An arm is needed from the top of a robot's column to the hub that hangs below it.

Datum: where the axes of column and beam cross; y toward the hub, z up, in mm.

- Column: upright box, 120.65 wide and 34.93 deep.
- Hub plate: its top face lies at z −17.5. It has M8 threads at x ±45, y 156.5 and 190.5, and 5 mm dowels at x ±26, y 152.5.
- A round motor flange, 82 in diameter, stands on the hub plate with its centre at y 260.5.
- Cables of up to 6 mm come up the column. Most go on forward into the hub; two drop through the hub plate at (21, 176.8), and a 3 mm sensor cable comes up there into the beam; their plugs need a 25 mm hole.
- Hub and drives: 11 kg, centred at y 260.5.
- Screws must be reachable from above.
- Dry room; 30 a year.

A hollow beam carries the hub and hides the cables. I take the column's own size, 120.65 × 34.93 mm steel box with a 3.175 mm wall, and saw its rear end at 45° so the two meet in a plain welded mitre.

The load is 11 × 9.81 × 0.26 = 28 N·m at the corner. With a section modulus of 11,800 mm³ that is 2.4 MPa.

The front end is cut square at y 206.5, 13 mm short of the motor flange, and stays open for the cables. The lower wall has four 9 mm screw holes, two 5.2 mm dowel holes and the 25 mm cable hole. Over each screw an 18 mm hole in the upper wall passes the screw's head and a 16 mm washer. All these holes are drilled after welding, so that the weld can't pull them out of place. It can still pull the corner off square and tilt the hub, so the corner is checked with a square and straightened before drilling.

CAD program (FreeCAD, mm):

```python
"""Beam. Its origin is in the middle of the mitre."""

import FreeCAD as App
import Part
from FreeCAD import Vector
from math import cos, radians, sin

BASE = 500
TUBE_WALL = 3.175
POST = (120.65, 34.925)
POST_R = 2
COLUMN_Y = (POST[1] - BASE) / 2
BEAM_END_Y = -26
HUB_Y = 28
ARM_AZIMUTHS = (-30, 90, 210)
HUB_BOLTS = [(x, y) for x in (-45, 45) for y in (-76, -42)]
HUB_DOWELS = [(-26, -80), (26, -80)]
MOTOR_CABLE_HOLE, CABLE_HOLE_D = (60, -62), 25  # a plug passes beside two cables
CLEAR = {3: 3.4, 4: 4.5, 5: 5.5, 8: 9, 12: 13}
PZ = Vector(0, 0, 1)
NZ = Vector(0, 0, -1)


def round_hub(x, y):
    """One point in each of the three sectors, seen from the hub's centre."""
    return [(x * cos(radians(a)) - y * sin(radians(a)), x * sin(radians(a)) + y * cos(radians(a))) for a in ARM_AZIMUTHS]


def drill(d, x, y, way):
    """A cutter from the middle of the tube out through the wall on that side."""
    return Part.makeCylinder(d / 2, POST[1], Vector(x, y - COLUMN_Y, 0), way)


def box_section(width, height, start, end):
    """A tube along y, with round corners outside and sharp ones inside."""
    length = end - start
    outer = Part.makeBox(width, length, height, Vector(-width / 2, start, -height / 2))
    outer = outer.makeFillet(POST_R, [e for e in outer.Edges if e.BoundBox.YLength > length / 2])
    w, h = width - 2 * TUBE_WALL, height - 2 * TUBE_WALL
    inner = Part.makeBox(w, length + 2, h, Vector(-w / 2, start - 1, -h / 2))
    return outer.cut(inner)


beam = box_section(*POST, -POST[1], BEAM_END_Y - COLUMN_Y)

# The mitre, at 45 degrees through the origin
m = 2 * POST[1]
corners = [Vector(-POST[0], y, z) for y, z in ((-m, -m), (m, -m), (-m, m), (-m, -m))]
beam = beam.cut(Part.Face(Part.makePolygon(corners)).extrude(Vector(2 * POST[0], 0, 0)))

holes = [drill(18, x, y, PZ) for x, y in HUB_BOLTS]
holes += [drill(CLEAR[8], x, y, NZ) for x, y in HUB_BOLTS]
holes += [drill(5.2, x, y, NZ) for x, y in HUB_DOWELS]
x, y = round_hub(*MOTOR_CABLE_HOLE)[0]
holes.append(drill(CABLE_HOLE_D, x, y + HUB_Y, NZ))

result = beam.cut(holes)
Part.show(result)
```
